- It holds the driven end of a tiller's rotor in the side plate and keeps soil out of the bearing.
- Datum: the inner face of the side plate, measured inward. The plate is 8 mm thick, with a 72 mm hole and four 11 mm holes on a 128 mm circle round the rotor's axis.
- Ball bearing 50 x 90 x 20, with its outer side at the datum. The shaft is 50 mm there, and 60 mm from 20 to 60 mm in.
- Radial shaft seal 60 x 80 x 10, on the 60 mm part.
- The heads of the rotor's own bolts turn past 52 mm in.
- Radial load: about 10 kN at full rotor torque, mostly from a chain outside the plate.
- It runs at about 360 rpm, buried in loose soil.
- 400 a year.

Bearing and seal must share one axis, so both seats are turned in one piece, from thick S235 tube.

The 90 mm bearing seat opens toward the side plate and is 20 mm deep. The plate's hole is only 72 mm, so its rim holds the outer ring in and no circlip is needed. A waist of 76 mm makes the shoulder behind the bearing. From the other end comes an 80 mm seat, 12 mm deep, for the seal.

That makes 44 mm in all, 8 mm short of the rotor's bolt heads.

The barrel is 102 mm across, which leaves 6 mm round the bearing and room for M10 bolt heads beside it. The flange is 148 mm across and 12 mm thick, with four 11 mm holes. It lies flat on the plate, so each bolt takes about 2.5 kN of the 10 kN sideways.

CAD program (CadQuery, mm):

```python
"""Rotor housing. z runs outward along the rotor's axis; the inner face of the side plate is at z = 620 (PLATE_X)."""

import cadquery as cq

PLATE_X = 620
HOUSING_PCD = 128
BEARINGS = {6205: (25, 52, 15, 33.6), 6206: (30, 62, 16, 41), 6208: (40, 80, 18, 52), 6210: (50, 90, 20, 62.5), 6305: (25, 62, 17, 36.6), 6307: (35, 80, 21, 49.5)}
PRESS = 0.015

ROTOR_SEAT = PLATE_X - BEARINGS[6210][2]
SEAT_R = (BEARINGS[6210][1] - PRESS) / 2

# The turned piece, chamfered at both ends
body = (
    cq.Workplane("XZ")
    .polyline([
        (0, PLATE_X - 44),
        (102 / 2 - 1, PLATE_X - 44),
        (102 / 2, PLATE_X - 44 + 1),
        (102 / 2, PLATE_X - 12),
        (148 / 2, PLATE_X - 12),
        (148 / 2, PLATE_X - 1),
        (148 / 2 - 1, PLATE_X),
        (0, PLATE_X),
    ])
    .close()
    .revolve(360, (0, 0, 0), (0, 1, 0))
)

# The through bore, with a lead-in at both mouths
bore = (
    cq.Workplane("XZ")
    .polyline([
        (0, PLATE_X - 44),
        (80 / 2 + 0.6, PLATE_X - 44),
        (80 / 2, PLATE_X - 44 + 0.6),
        (80 / 2, PLATE_X - 32),
        (76 / 2, PLATE_X - 32),
        (76 / 2, ROTOR_SEAT),
        (SEAT_R, ROTOR_SEAT),
        (SEAT_R, PLATE_X - 0.6),
        (SEAT_R + 0.6, PLATE_X),
        (0, PLATE_X),
    ])
    .close()
    .revolve(360, (0, 0, 0), (0, 1, 0))
)

result = (
    body.cut(bore)
    .faces(">Z")
    .workplane(origin=(0, 0, PLATE_X))
    .polarArray(HOUSING_PCD / 2, 45, 360, 4)
    .hole(11, 12)
)
```
